- Door of a small pneumatics cabinet on a wheeled cart, closing flush with the front.
- Datum: centre of the opening, which is 152 wide and 241 high in 1.52 mm steel sheet.
- Hinges: two concealed weld-on knuckles on the door's back, 97 to 87 below and 101 to 111 above the centre. Their pivot is 70 to the right and 5.5 behind the front face. The door opens 95 degrees.
- Lock: 16 mm barrel at 31 left, 20 above; 8 mm peg at 31 left, 24 below.
- A stop plate behind the left edge, 1.52 behind the front face.
- Workshop use, opened daily by hand.
- 200 a year.

The hinges are welded on, so the door is steel: 1.52 mm DC01, the same as the cabinet. Resting on the stop plate, it then lies flush. The laser cuts it flat, 148.5 x 238 mm.

The gap is 2.0 mm at the hinge side and 1.5 mm on the other three. At the hinge side the door's front corner lies 4.0 mm beyond the pivot and 5.5 mm in front of it, so it swings outward as the door opens. Where it passes the back of the frame's sheet it reaches 5.5 mm from the pivot, and the opening's edge is at 6.0, so 0.5 is left for paint and welding. With a 1.0 mm gap it would foul. Even with 1.5 it would reach 5.9 and leave only 0.1 mm, and powder takes 0.06 to 0.08 mm on each of the two edges, so the door would rub on the frame.

The lock's holes are 0.2 mm over size. Both faces have their edges broken before welding, and the door is powder coated afterwards.

CAD program (FreeCAD, mm):

```python
"""Cabinet door. The origin lies in the front face, 145.5 below the centre of the opening; z points up and y into the cabinet."""

import FreeCAD as App
import Part
from FreeCAD import Vector

GAUGE_16 = 1.52
DOOR_OPENING = (152, 241)
DOOR_Z = 145.5
DOOR_GAP = 1.5
HINGE_GAP = 2  # wider, as the front corner swings toward the frame here
LOCK_AT = (-31, 143.5)
LOCK_UP = 22

LOCK_AXIS = (LOCK_AT[0], LOCK_AT[1] + LOCK_UP)


def make_cabinet_door():
    width = DOOR_OPENING[0] - DOOR_GAP - HINGE_GAP
    height = DOOR_OPENING[1] - 2 * DOOR_GAP
    corner = Vector(-DOOR_OPENING[0] / 2 + DOOR_GAP, 0, DOOR_Z - height / 2)
    door = Part.makeBox(width, GAUGE_16, height, corner)
    door = door.makeFillet(1, [e for e in door.Edges if e.BoundBox.YLength > GAUGE_16 / 2])

    for (x, z), d in ((LOCK_AXIS, 16.2), ((LOCK_AT[0], LOCK_AT[1] - LOCK_UP), 8.2)):
        door = door.cut(Part.makeCylinder(d / 2, GAUGE_16 + 2, Vector(x, -1, z), Vector(0, 1, 0)))
    return door


result = make_cabinet_door()
Part.show(result)
```
